- Closes the tail of a transfer cart's frame and carries its rear safety fittings.
- Positions are (y, z): y to the left of the centreline, z from the floor.
- The deck's underside is at z 628. The side rims end against this rim and reach out to y ±1,490.
- Emergency stop at (740, 490): its switch clamps 6 mm at most and comes in a welded-in disc, 60 across and 4 thick.
- Obstacle sensor at (1,180, 530): a 16 mm cable stub and two M6 screws, 60 above and below.
- Flashing beacons at (±1,380, 560): 22 mm stems, 25 long. Aerial at (1,000, 560): 16 mm stud, 16 long.
- A skirt hangs on M10 screws at y 0 and ±1,430, z 412. Tabs on its back, top at z 363, must meet this rim after about 15 mm of lift.
- 30 needed a year.

Most of this rim is settled by what hangs on it, and the main choice is thickness. Ten millimetres of S235 gives the skirt's M10 threads one diameter of engagement. It also leaves 6 mm of the aerial's 16 mm stud for its nut. The stop switch can't clamp that much, so the rim has a 60.3 mm hole for the thin disc instead of a switch hole.

The plate is 2,980 mm long, which covers the ends of both side rims. It is 250 mm deep, from the deck down to z 378. That lower edge is also the skirt's stop, as the tabs reach it after 15 mm.

Laser cutting makes the outline and openings. The beacons and the sensor's cable stub share one hole size, 22.5 mm, and the aerial has 16.3 mm. The sensor's screw holes are drilled to 6.6 mm and the skirt's holes are tapped while the plate is still flat.

The model, in FreeCAD:

```python
"""Rear rim, drawn flat: X is the brief's y, Y is its z from the floor, and Z runs forward from the outer face."""

import FreeCAD as App
import Part
from FreeCAD import Vector

SIDES = (1, -1)  # along X: left, then right; along Y: up, then down
CLEAR = {3: 3.2, 4: 4.5, 5: 5.5, 6: 6.6, 8: 9, 10: 11, 12: 13.5, 16: 17.5, 20: 22}
WIDTH = 3000
HEIGHT = 650
MAT = 10
PLATE = 12
DECK_Z = HEIGHT - MAT - PLATE
RIM_Y = WIDTH / 2 - 10
RIM_T = 10
RIM_Z = DECK_Z - 250
SKIRT_SCREW_Z = 412
END_SCREWS = (-1430, 0, 1430)
STOP_AT, SENSOR_AT = (740, 490), (1180, 530)
SENSOR_SCREWS = 120
STOP_PANEL_D = 60
AERIAL_AT = (1000, 560)
BEACONS_AT = [(s * 1380, 560) for s in SIDES]
SEAM_PLAY = 0.3


def holes(d, *points):
    return [Part.makeCylinder(d / 2, RIM_T + 2, Vector(x, y, -1)) for x, y in points]


def sensor_screws():
    return [(SENSOR_AT[0], SENSOR_AT[1] + k * SENSOR_SCREWS / 2) for k in SIDES]


def end_rim(*controls, beacons=()):
    rim = Part.makeBox(2 * RIM_Y, DECK_Z - RIM_Z, RIM_T, Vector(-RIM_Y, RIM_Z, 0))
    cutters = holes(10, *[(y, SKIRT_SCREW_Z) for y in END_SCREWS])
    cutters += holes(STOP_PANEL_D + SEAM_PLAY, STOP_AT)
    cutters += holes(22.5, SENSOR_AT, *beacons)
    cutters += holes(CLEAR[6], *sensor_screws())
    cutters += holes(16.3, *controls)
    return rim.cut(cutters)


result = end_rim(AERIAL_AT, beacons=BEACONS_AT)
Part.show(result)
```
